Design the cross member that takes the push when our unmanned carrier drives against a gatepost. Full track pull puts 3.8 kN on it, level and from the front, anywhere along its length.

Two upright hull brackets carry it. Each is 8 mm thick with a 40.4 mm round hole; measured from the machine's centre line, they stand from 188 to 196 mm on either side. The member passes through both holes and is welded there.

It must shield a body 620 mm wide, yet stay within the 780 mm over the tracks. Rounded caps 5 mm thick will close its ends; their spigots are turned to suit your part. It lives outdoors in mud and is coated with the hull. Quantity: 100 a year.

A post can strike the very end, so the overhang settles the wall. I make the tube 640 mm long, which covers the 620 mm body with 10 mm to spare at each end. That leaves 124 mm outside each bracket.

The bending moment there is 3,800 N x 124 mm = 471 N m. A 40 mm tube with a 3 mm wall has a section modulus of 3,003 mm³ and sees 157 MPa, against 235 MPa yield for S235. A 2 mm wall would see 218 MPa, too close for a part that is meant to be hit.

The 40 mm outside diameter leaves 0.4 mm in the bracket holes for sliding it through before welding. Stock tube sawn square at both ends is all it needs: no bends, no holes, and plain ends for the caps.

The model, in CadQuery:

```python
"""Bumper tube. It lies along z with its origin at one end; the machine's centre line is at z = 320."""

import cadquery as cq

BUMPER_D = 40
BUMPER_L = 640
BUMPER_WALL = 3

d = BUMPER_D
wall = BUMPER_WALL
length = BUMPER_L

result = (
    cq.Workplane("XY")
    .circle(d / 2)
    .circle(d / 2 - wall)
    .extrude(length)
)
```
